This wall closes the right end of a dicing saw's wet case and leaves an opening through which the operator reaches the chuck when the sliding cover is open. With Y back from the case's front and Z up from its underside, it covers the ends of a folded front and floor (164 high, with a ledge back to Y 46) and of a rear wall at Y 417 that rises to Z 452 and turns forward to Y 293, all with outer bend radii of 3 mm; the shut cover's end pane, flush with the wall's outside, has its lower edge at Z 166 and its rear edge at Y 291.5. A cover track on the ledge reaches Y 44, the chuck's rim stands 9 mm inside the wall's outer face with its top at Z 148 and is lifted out upward, water and silicon slurry wet the inside, and 200 are needed a year.

What is wanted is an end cap with a large cut-out, so a flat L of sheet is enough: 417 by 164 below, with a strip 124 wide rising to 452 at the back. It is 304, 1.52 thick, laser-cut, deburred, folded and passivated after welding. Three outer corners are rounded by 3.04 to follow the folds of the sheets they close.

The two edges of the cut-out are free, and hands pass over them. Each is folded inward as a lip, which stiffens it and turns a round bend instead of a cut edge toward the hand that reaches in. The lips are 9 deep and end in line with the chuck's rim; deeper ones would overhang it as it is lifted out.

The level lip starts at Y 48, behind the ledge. In the flat blank both lips would claim the same metal at the inside corner, so they stop 11 and 12 short of it. The wall is cut back by 3 there, to the feet of the bends, so 14 and 15 of bare cut edge stay within the hand's reach, and the lips' own edges and corners face a hand that comes up from the chuck. Left as the laser cuts them, they would all be sharp. So the lips' free corners are rounded by 3 in the blank, and all edges of the cut-out and lips are deburred and rounded by at least 0.3 before the lips are folded.

The part in FreeCAD (millimetres):

```python
"""Right wall, where it stands in the machine: X from the machine's middle, Y from the case's front, Z from the floor, so that the case's underside is at Z 756."""

import FreeCAD as App
import Part
from FreeCAD import Vector

UP = Vector(0, 0, 1)
RIGHT = Vector(1, 0, 0)
LEFT = Vector(-1, 0, 0)
BACK = Vector(0, 1, 0)
SHEET = 1.52
HALF = 325
DECK_Z = 756
LEDGE_Z = 920
WALL_Y = 417
ROOF_Y = 293
ROOF_Z = 1208
LEDGE_W = 46
LIP = 9
LIP_CORNER = 3


def outline(points):
    """A face through (u, v), or (u, v, radius) at a rounded square corner."""
    corners = [Vector(p[0], p[1], 0) for p in points]
    rounds = []
    for i, point in enumerate(points):
        corner = corners[i]
        radius = point[2] if len(point) == 3 else 0
        before = (corners[i - 1] - corner).normalize() * radius
        after = (corners[(i + 1) % len(corners)] - corner).normalize() * radius
        middle = corner + (before + after) * (1 - 0.5 ** 0.5)
        rounds.append((corner + before, middle, corner + after))
    edges = []
    for point, corner, following in zip(points, rounds, rounds[1:] + rounds[:1]):
        if len(point) == 3:
            edges.append(Part.Arc(*corner).toShape())
        edges.append(Part.makeLine(corner[2], following[0]))
    return Part.Face(Part.Wire(edges))


def flange(sheet, a, b, up, depth, t, setback=(0, 0)):
    """Folds the edge a to b of a sheet's outer face toward up; the sheet lies to the left, seen from up."""
    length = (b - a).Length
    along = (b - a).normalize()
    plane = App.Placement(a, App.Rotation(up.cross(along), up, along, "XYZ")).toMatrix()
    relief = Part.makeBox(2 * t, t, length)
    # bent at an inner radius of one thickness
    section = outline([(0, depth), (0, 0, 2 * t), (3 * t, 0), (3 * t, t), (t, t, t), (t, depth)])
    bend = section.extrude(Vector(0, 0, length - sum(setback))).translated(Vector(0, 0, setback[0]))
    return sheet.cut(relief.transformed(plane)).fuse(bend.transformed(plane)).removeSplitter()


face = outline([(0, DECK_Z, 2 * SHEET), (WALL_Y, DECK_Z), (WALL_Y, ROOF_Z, 2 * SHEET), (ROOF_Y, ROOF_Z), (ROOF_Y, LEDGE_Z), (0, LEDGE_Z, 2 * SHEET)])
plane = App.Placement(Vector(HALF - SHEET, 0, 0), App.Rotation(BACK, UP, RIGHT, "XYZ"))
p = face.extrude(Vector(0, 0, SHEET)).transformed(plane.toMatrix())
p = flange(p, Vector(HALF, LEDGE_W, LEDGE_Z), Vector(HALF, ROOF_Y + 2 * SHEET, LEDGE_Z), LEFT, LIP, SHEET, (2, 14))
p = flange(p, Vector(HALF, ROOF_Y, LEDGE_Z), Vector(HALF, ROOF_Y, ROOF_Z), LEFT, LIP, SHEET, (12, 2))

# Hands pass the lips' free corners; the edges' own rounding, at least 0.3 all round the cut-out and lips, is not drawn
corners = [edge for edge in p.Edges if edge.Length < 2 * SHEET and edge.CenterOfMass.x < HALF - LIP + 0.1]
p = p.makeFillet(LIP_CORNER, corners)

result = p
Part.show(result)
```
